Needed: the part that closes a titanium lens cell and holds its stack of lenses down. Heights are from the top lens's upper face.

- That face is flat, 56 mm in diameter, and light uses its middle 48 mm.
- The cell's bore is 57 mm up to 3 mm above the lens. From there to the cell's rim, at 14 mm, it is threaded M58 x 1.
- The part must not stand out of the cell.
- It must go in and come out with a hand tool, without seizing in the titanium thread.
- Vacuum, launch at 10 g. Twelve a year.

Titanium tends to seize on titanium, and this thread has to open again, so the ring is stainless steel, turned from thick tube and passivated. That alone isn't enough, because titanium also seizes on bare stainless steel. So the ring's thread, and only the thread, must get a bonded molybdenum disulphide dry film, 0.01 mm thick, before it first goes in. On a 60 degree thread this adds 0.04 mm to the pitch diameter, so the thread is cut that much smaller.

Its thread can't reach the lens, because the cell's thread starts 3 mm above it. So the ring has a plain nose, 55 mm in diameter and 5 mm long, that passes the 57 mm bore with 1 mm all round and presses on the glass. The extra 2 mm lets the ring follow a stack that comes out a little short.

Above the nose are 7 mm of M58 x 1 with a lead-in chamfer, about seven turns. The ring is 12 mm long in all and ends 2 mm below the cell's rim. Its 50 mm bore clears the 48 mm of light. Two 1.5 mm holes in the top take a pin spanner. Once the ring is tight, two dots of low-outgassing silicone adhesive between its top edge and the cell's wall keep it from shaking loose at launch; they are cut away to open the cell.

CAD program (build123d, mm):

```python
"""Lens ring."""

from functools import cache
from math import cos, radians, sin
from build123d import *

Z = Vector(0, 0, 1)


def polar(r, angle):
    return (r * cos(radians(angle)), r * sin(radians(angle)))


def bolt_circle(r, count, start=0):
    return [polar(r, start + 360 * k / count) for k in range(count)]


def level(spots, z):
    return [(x, y, z) for x, y in spots]


DOWN = (Align.CENTER, Align.CENTER, Align.MAX)


def seat(at, way=Z):
    """A place whose z points along way."""
    return Location(Plane(origin=at, z_dir=way))


def drill(mouths, way, d, depth):
    """Holes into a face that looks along way."""
    with Locations(*[seat(m, way) for m in mouths]):
        Cylinder(d / 2, depth, align=DOWN, mode=Mode.SUBTRACT)


def turn(profile, mode=Mode.ADD):
    """A body of revolution from a closed list of (diameter, z)."""
    with BuildSketch(Plane.XZ) as half:
        Polygon(*[(d / 2, z) for d, z in profile], align=None)
    revolve(half.sketch, Axis.Z, mode=mode)


def threaded_ring(m, nose, bore, nose_l, length):
    """A retaining ring with a plain nose, and two holes for a pin spanner."""
    turn([(bore, 0), (nose, 0), (nose, nose_l), (m - 1, nose_l), (m, nose_l + 0.5), (m, length), (bore, length)])
    drill(level(bolt_circle((m - 1 + bore) / 4, 2), length), Z, 1.5, 2)


@cache
def make_lens_ring():
    with BuildPart() as part:
        threaded_ring(58, 55, 50, 5, 12)
    return part.part


result = make_lens_ring()
```
